- Closes the top of a moving head and holds its two sheet covers in shape.
- Datum: x and y from the ram's axis, y to the rear; z from the top of the head's backplate.
- Backplate: x -82 to 14, y 28 to 38, with M4 threads at x -74 and 6, y 33.
- Front cover, inner faces: x -97.5, y -72.5 and, ahead of y -56, x 3.5. Its front left corner is bevelled 11 x 6 mm. Its front edge ends at z 13. M3 screws enter from the left at y -49 and 11, z 4.
- Rear hood, inner faces: x 16.5, y 70.5 and, behind y 27, x -97.5, front right corner bevelled 13 mm, top edge at z 9. M3 screws enter from behind at x -80, -40 and 0, z 4.
- A belt below must be reached round (-30, -8). A round cap with a 64 mm spigot closes that opening, with M3 screws 37 mm before and behind its centre.
- Load: covers only. 100 a year.

Both covers are thin sheet and need something firm to be screwed to. A folded lid would need nuts at all five edge screws. A plate takes threads straight in its edge, so I mill one from 6061.

It is 8 mm thick, which leaves 2.5 mm above and below each M3 edge thread. Its outline follows the covers, tight at the left and rear where the screws pull them on, and with 0.5 mm of room at the front and right. Ahead of y -56 it rises to z 13, level with the front cover's edge. Behind that it lies 1 mm under the hood's edge.

A 64.2 mm hole takes the cap's spigot, and part of one run of the belt lies under it, so its tension can be felt without removing the covers. Two M4 screws hold the lid to the backplate, with sunk heads. The lid is powder-coated white, with the spigot's hole, the seven M3 threads and the seats of the two M4 screws masked: powder of 0.06 to 0.1 mm a face would take 0.12 to 0.2 mm of the hole's 0.2 mm of play, and the bare seats bond the lid to the backplate.

The part in FreeCAD (millimetres):

```python
"""Head lid, drawn in the machine's coordinates: the brief's datum lies at x -130, y 264, z 744."""

import math
import FreeCAD as App
import Part
from FreeCAD import Vector

RIGHT, FRONT, UP, DOWN = (Vector(*v) for v in ((1, 0, 0), (0, -1, 0), (0, 0, 1), (0, 0, -1)))
THREAD_PITCH = {2: 0.4, 2.5: 0.45, 3: 0.5, 4: 0.7, 5: 0.8, 6: 1, 8: 1.25, 10: 1.5}
CLEARANCE = {2: 2.4, 2.5: 2.9, 3: 3.4, 4: 4.5, 5: 5.5, 6: 6.6, 8: 9, 10: 11}
COUNTERBORE = {2: 4.4, 2.5: 5.2, 3: 6.5, 4: 8.1, 5: 9.5, 6: 11}
LEAD_IN = 0.5


def row(middle, pitch, count):
    return [middle + pitch * (k - (count - 1) / 2) for k in range(count)]


def grid(xs, ys, zs):
    """Every point that the given coordinates make."""
    xs, ys, zs = (v if isinstance(v, (list, tuple)) else [v] for v in (xs, ys, zs))
    return [Vector(x, y, z) for x in xs for y in ys for z in zs]


SKIN = 1.5
GAP = 0.5
RAM_X = -130
HEAD_X = (RAM_X - 99, RAM_X + 5)
HEAD_FRONT = 190
HEAD_Z = (390, 757)
HEAD_RETURN = 208
HEAD_FACET = (11, 6)
HOOD_X, HOOD_FACET, HOOD_Z, LID = RAM_X + 18, 13, (616, 752), 8
CAP_AT = (RAM_X - 30, 256)
CAP_SPIGOT = 64
COLUMN_X = (RAM_X - 82, RAM_X + 14)
BACKPLATE_Y = (292, 302)
CARRIAGE_Y = (326, 336)

# Sets of like screws: m, length, how much they pass before the thread, the way they go in, and where their heads bear.
LID_SCREWS = (4, 12, 3.5, DOWN, grid((COLUMN_X[0] + 8, COLUMN_X[1] - 8), sum(BACKPLATE_Y) / 2, HOOD_Z[1] - LID + 3.5))
TOP_CAP_SCREWS = (3, 12, 7, DOWN, grid(CAP_AT[0], row(CAP_AT[1], 74, 2), HOOD_Z[1] + 7))
COVER_LID_SCREWS = (3, 8, SKIN, RIGHT, grid(HEAD_X[0], (215, 275), HOOD_Z[1] - LID / 2))
HOOD_SCREWS = (3, 8, SKIN, FRONT, grid((RAM_X - 80, RAM_X - 40, RAM_X), CARRIAGE_Y[1], HOOD_Z[1] - LID / 2))


def block(xs, ys, zs):
    """A box between the given limits."""
    return Part.makeBox(xs[1] - xs[0], ys[1] - ys[0], zs[1] - zs[0], Vector(xs[0], ys[0], zs[0]))


def hole(d, at, way, depth, start=0.0):
    return [Part.makeCylinder(d / 2, depth, p + way * start, way) for p in at]


def countersink(mouth, d, at, way):
    return [Part.makeCone(mouth / 2, d / 2, (mouth - d) / 2, p, way) for p in at]


def seat(d, at, way, depth):
    """A bore that fits, with its lead-in."""
    return hole(d, at, way, depth) + countersink(d + 2 * LEAD_IN, d, at, way)


def tapped(m, at, way, depth, start=0.0, blind=True):
    """A thread at its major diameter; a blind one has its core hole two pitches deeper."""
    holes = hole(m, at, way, depth, start)
    if blind:
        holes += hole(round(m - THREAD_PITCH[m], 1), at, way, depth + 2 * THREAD_PITCH[m], start)
    return holes


def passage(screws, sink=0.0):
    """Clearance holes for a set of screws, counterbored by sink."""
    m, length, grip, way, at = screws
    holes = hole(CLEARANCE[m], at, way, grip)
    if sink:
        holes += hole(COUNTERBORE[m], at, -way, sink)
    return holes


def threads(screws, through=0.0):
    """Tapped holes for a set of screws: blind, or through a wall of that thickness."""
    m, length, grip, way, at = screws
    return tapped(m, at, way, through or length - grip + 1.5 * THREAD_PITCH[m], grip, not through)


def outline(corners, z):
    """A face at height z through corners (x, y, radius), each rounded."""
    points = [Vector(x, y, z) for x, y, radius in corners]
    arcs = []
    for k, corner in enumerate(points):
        radius = corners[k][2]
        to_last = (points[k - 1] - corner).normalize()
        to_next = (points[(k + 1) % len(points)] - corner).normalize()
        half = to_last.getAngle(to_next) / 2
        reach = radius / math.tan(half)
        inward = (to_last + to_next).normalize()
        arcs.append((corner + to_last * reach,
                     corner + inward * (radius / math.sin(half) - radius),
                     corner + to_next * reach))
    edges = []
    for k, arc in enumerate(arcs):
        edges.append(Part.Arc(*arc).toShape())
        edges.append(Part.LineSegment(arc[2], arcs[(k + 1) % len(arcs)][0]).toShape())
    return Part.Face(Part.Wire(edges))


left, right, front, back = HEAD_X[0] + SKIN, HEAD_X[1] - SKIN - GAP, HEAD_FRONT + SKIN + GAP, CARRIAGE_Y[1] - SKIN
low, high, side = HOOD_Z[1] - LID, HOOD_Z[1], HOOD_X - SKIN - GAP

lid = outline([
    (left, front + HEAD_FACET[1], 3.5),
    (left + HEAD_FACET[0], front, 3.5),
    (right, front, 3.5),
    (right, HEAD_RETURN + 2, 4),
    (side, HEAD_RETURN + 2 + HOOD_FACET, 3),
    (side, back, 2),
    (left, back, 2),
], low).extrude(UP * (HEAD_Z[1] - low))
lid = lid.cut(block((left, HOOD_X), (HEAD_RETURN, back), (high, HEAD_Z[1])))

holes = seat(CAP_SPIGOT + 0.2, [Vector(*CAP_AT, high)], DOWN, LID)  # access to the Z belt
holes += passage(LID_SCREWS, LID)
holes += threads(TOP_CAP_SCREWS, LID)
holes += threads(COVER_LID_SCREWS)
holes += threads(HOOD_SCREWS)
for tool in holes:
    lid = lid.cut(tool)

result = lid.removeSplitter()
Part.show(result)
```
